In each arm of a drone's camera fork, a small cross-plate closes the space between two 1.5 mm side plates that stand 17 mm apart; in the right arm it also holds the tilt servo. Heights count from the fork's roll axis. The side plates have slots 16 by 1.7 mm, centred at 25 and 44.5 mm. The servo is a common 9 g type, 22.8 × 12.2 mm in the body with two M2 screws 27.8 mm apart; its shaft is at 39.4 mm and its body's middle 5.3 mm nearer the roll axis. Stalled at the end of its travel it pulls its pushrod with about 11 N. One shape for both arms gives 2,000 a year.

The 17 mm gap fixes the width between shoulders, and the servo takes most of it. An opening of 23.3 × 12.7 mm leaves 2.15 mm of sheet on each side.

That is narrow, so the side plates must hold the strips. Two tabs per edge, each 14.6 mm long, back them along most of their length. The tabs' 0.8 mm root reliefs leave 1.35 mm at the thinnest spot, which is enough for an 11 N pull.

The opening is centred at 34.1 mm. Its screw holes, 2.2 mm wide, fall at 20.2 and 48 mm, so the plate runs from 15.5 to 54 mm to give both some sheet beyond.

It is routed from 1.5 mm phenolic laminate. In the left arm the same plate carries nothing and simply braces the arm.

The model, in CadQuery:

```python
"""Servo plate."""

import cadquery as cq

T = 1.5  # every plate; the laminate comes within 0.15
RELIEF_R = 0.8  # least inside radius
TAB_SHORT = 1.4  # a tab is this much shorter than its round-ended slot, so that the thickest sheet clears at its corners
TAB_LEAD = 0.4
M2_HOLE = 2.2
YOKE_GAP = 17
SERVO_SLOT = 16
SERVO_SLOT_HS = (25, 44.5)
SERVO_PLATE_HS = (15.5, 54)
SERVO_L = 22.8
SERVO_W = 12.2
SERVO_END = 6.1
SERVO_MID = SERVO_END - SERVO_L / 2
EAR_PITCH = 27.8
EAR_XS = (SERVO_MID - EAR_PITCH / 2, SERVO_MID + EAR_PITCH / 2)
TILT_SERVO_H = 39.4
OPENING_L, OPENING_W = SERVO_L + 0.5, SERVO_W + 0.5
SIDES = (-1, 1)


def both_sides(points):
    return [(side * x, y) for x, y in points for side in SIDES]


def holes(diameter, points):
    return cq.Workplane("XY").pushPoints(points).circle(diameter / 2).extrude(T)


def with_tabs(body, slot_length, heights, depth=T):
    """Tabs with a lead-in, relieved at the root so that the shoulder seats."""
    half = (slot_length - TAB_SHORT) / 2
    edge = YOKE_GAP / 2
    reliefs = [(edge, h + side * (half + RELIEF_R)) for h in heights for side in SIDES]
    body = body.cut(holes(2 * RELIEF_R, both_sides(reliefs)))
    for h in heights:
        tab = (
            cq.Workplane("XY", origin=(edge, h, 0))
            .polyline([(0, -half), (depth - TAB_LEAD, -half), (depth, TAB_LEAD - half), (depth, half - TAB_LEAD), (depth - TAB_LEAD, half), (0, half)])
            .close()
            .extrude(T)
        )
        body = body.union(tab).union(tab.mirror("YZ"))
    return body


def servo_opening(height):
    """Takes a standard 9 g micro servo and its two M2 screws."""
    window = (
        cq.Workplane("XY", origin=(0, height + SERVO_MID, 0))
        .rect(OPENING_W, OPENING_L)
        .extrude(T)
        .edges("|Z")
        .fillet(RELIEF_R)
    )
    return window.union(holes(M2_HOLE, [(0, height + x) for x in EAR_XS]))


low, high = SERVO_PLATE_HS
plate = cq.Workplane("XY", origin=(0, low, 0)).box(YOKE_GAP, high - low, T, centered=(True, False, False))
plate = with_tabs(plate, SERVO_SLOT, SERVO_SLOT_HS)
plate = plate.cut(servo_opening(TILT_SERVO_H))

result = plate
```
